The front wheel of each track turns on this post, and moving the post fore and aft tightens the track. Measure everything outboard from the tub's outer wall face.

- The nylon wall is 4.5 mm thick here, with a horizontal slot 8.4 mm wide. The post slides in it and is then clamped.
- An M4 x 60 screw comes in from outside, through a 12 x 1 mm washer, to a nut that slides behind the wall.
- The wheel runs on two bushes of 8 mm bore, at 15.5 to 23.5 mm and 38.2 to 46.2 mm. It needs 0.3 mm of play at each end. The washer keeps it on.
- The track's centre is at 35.5 mm.

Worst load: a kerb strike, 400 N straight back at the track's centre. A separate jack screw stops the post from sliding, but the post must not bend. Dry grit is about. Twenty a year.

The kerb strike settles the material. The clamp screw needs a 4.3 mm hole through an 8 mm journal, which leaves a section modulus of 45.5 mm³. From the shoulder at 15.2 mm to the track's centre is 20.3 mm, so 400 N gives 178 MPa. Turned C45 carries that with room; a soft aluminium such as 5052 would be near its limit. The post is blackened against rust.

Inboard of the shoulder the body grows to 11 mm, because the lever is longer there. It ends in a collar 20 mm across and 2.5 mm thick, which bears on the nylon wall above and below the slot. The strike would tip it about the two points where its rim crosses the slot's edges, 9.1 mm behind the axis. To keep the collar from tipping, the screw must hold more than 400 x 35.5 / 9.1 = 1,560 N. At that pull its front edge is already off the wall, so the screw has to be tightened well past it.

An 8 mm spigot slides in the slot. It is 4 mm long in a 4.5 mm wall, so the nut pulls on the wall and not on the spigot. The journal is 7.97 mm and ends at 46.5 mm, giving the wheel its end play under the washer.

The model, in FreeCAD:

```python
"""Idler post. The lock screw passes through it and clamps its collar, at z = 0, to the tub's wall; its spigot slides in the slot"""

import FreeCAD as App
import Part
from FreeCAD import Vector

SIDE_PLAY = 0.3  # at each end of a printed hub
M4_CLEAR = 4.3
TUB_HALF = 71.5
TRACK_X = 107
IDLER_W = 40
IDLER_X, IDLER_END = TRACK_X - IDLER_W / 2 - SIDE_PLAY, 118
IDLER_SHAFT = 8
IDLER_BODY = 11
IDLER_COLLAR = (20, 2.5)
SLIDE_PAD = 4.5


def turned(*profile):
    """A solid of revolution about z from (diameter, z) corners."""
    points = [Vector(d / 2, 0, z) for d, z in profile]
    face = Part.Face(Part.makePolygon(points + points[:1]))
    return face.revolve(Vector(0, 0, 0), Vector(0, 0, 1), 360)


run, (collar, thick) = IDLER_SHAFT - 0.03, IDLER_COLLAR
spigot, shoulder, end = 0.5 - SLIDE_PAD, IDLER_X - TUB_HALF, IDLER_END - TUB_HALF

result = turned(
    (M4_CLEAR, spigot), (IDLER_SHAFT - 0.6, spigot), (IDLER_SHAFT, spigot + 0.3), (IDLER_SHAFT, 0), (collar, 0), (collar, thick), (IDLER_BODY + 2, thick), (IDLER_BODY, thick + 1),
    (IDLER_BODY, shoulder), (run, shoulder), (run, end - 0.3), (run - 0.6, end), (M4_CLEAR, end),
)
Part.show(result)
```
